- Encloses the head of a liquid handling robot on its left, front and back. Inside, a ram moves 160 mm up and down and comes out below.
- Datum: the ram's axis and the head's lower end.
- The ram reaches 23 mm left of its axis, and 49 mm to front and back with its screw heads.
- The head's frame has two ribs, 27 to 37 mm right of the axis, with outer faces 55.5 mm to front and back. The rear rib has M3 threads 32 mm right, at heights of 30, 150 and 270 mm.
- A cap sits on top from 302 mm. Its lugs reach inside and take 2.9 mm tapping screws from the back, 12 mm left and 14 mm right, 296 mm high.
- A trim 90 mm wide is glued to the left face.
- At the rear end of travel, a fixed cover is 74 mm behind the axis.
- Wiped with 70% ethanol. 300 a year.

Three sides are to be closed while top and bottom stay open, which is a channel. I bend it from one 1.5 mm sheet of 5052 and powder coat it.

Inside it is 111 mm wide, to fit over the ribs' outer faces. The left wall's inner face is 24.5 mm from the axis, 1.5 mm clear of the ram. Both legs end 37 mm right of the axis and so cover the full 10 mm of each rib.

The height is 301.5 mm, which leaves a 0.5 mm gap under the cap.

All five holes are in the rear leg: three of 3.4 mm into the rib and two of 3.3 mm into the cap's lugs. The front, which the user sees, has none. The rear wall is 57 mm from the axis, so the screw heads stay well clear of the fixed cover.

Between its bends the left wall is flat for 114 - 2 x 3 = 108 mm, enough for the 90 mm trim.

The part in CadQuery (millimetres):

```python
"""Housing. The ram's axis is x = y = 0; the head's lower end is at z = 340, so heights here are 340 more than from the datum."""

import cadquery as cq

SKIN = 1.5
BRIDGE_Z = 340
HEAD_HALF = 57
HEAD_LEFT = -26
HEAD_SEAM = 642
FRAME_STEP = 37
FRAME_RIB = 27
CLEARANCE = {2.9: 3.3, 3: 3.4}

height = HEAD_SEAM - 0.5 - BRIDGE_Z
inner_left, inner_half = HEAD_LEFT + SKIN, HEAD_HALF - SKIN

outside = (
    cq.Workplane("XY", origin=(HEAD_LEFT, -HEAD_HALF, BRIDGE_Z))
    .box(FRAME_STEP - HEAD_LEFT, 2 * HEAD_HALF, height, centered=False)
    .edges("|Z and <X")
    .fillet(2 * SKIN)
)
inside = (
    cq.Workplane("XY", origin=(inner_left, -inner_half, BRIDGE_Z))
    .box(FRAME_STEP - inner_left, 2 * inner_half, height, centered=False)
    .edges("|Z and <X")
    .fillet(SKIN)
)

back = cq.Workplane("XZ", origin=(0, HEAD_HALF, 0))
housing_screws = (
    back.pushPoints([((FRAME_RIB + FRAME_STEP) / 2, z) for z in (370, 490, 610)])
    .circle(CLEARANCE[3] / 2)
    .extrude(8)
)
lid_screws = (
    back.pushPoints([(x, HEAD_SEAM - 6) for x in (-12, 14)])
    .circle(CLEARANCE[2.9] / 2)
    .extrude(9.5)
)

result = outside.cut(inside).cut(housing_screws).cut(lid_screws)
```
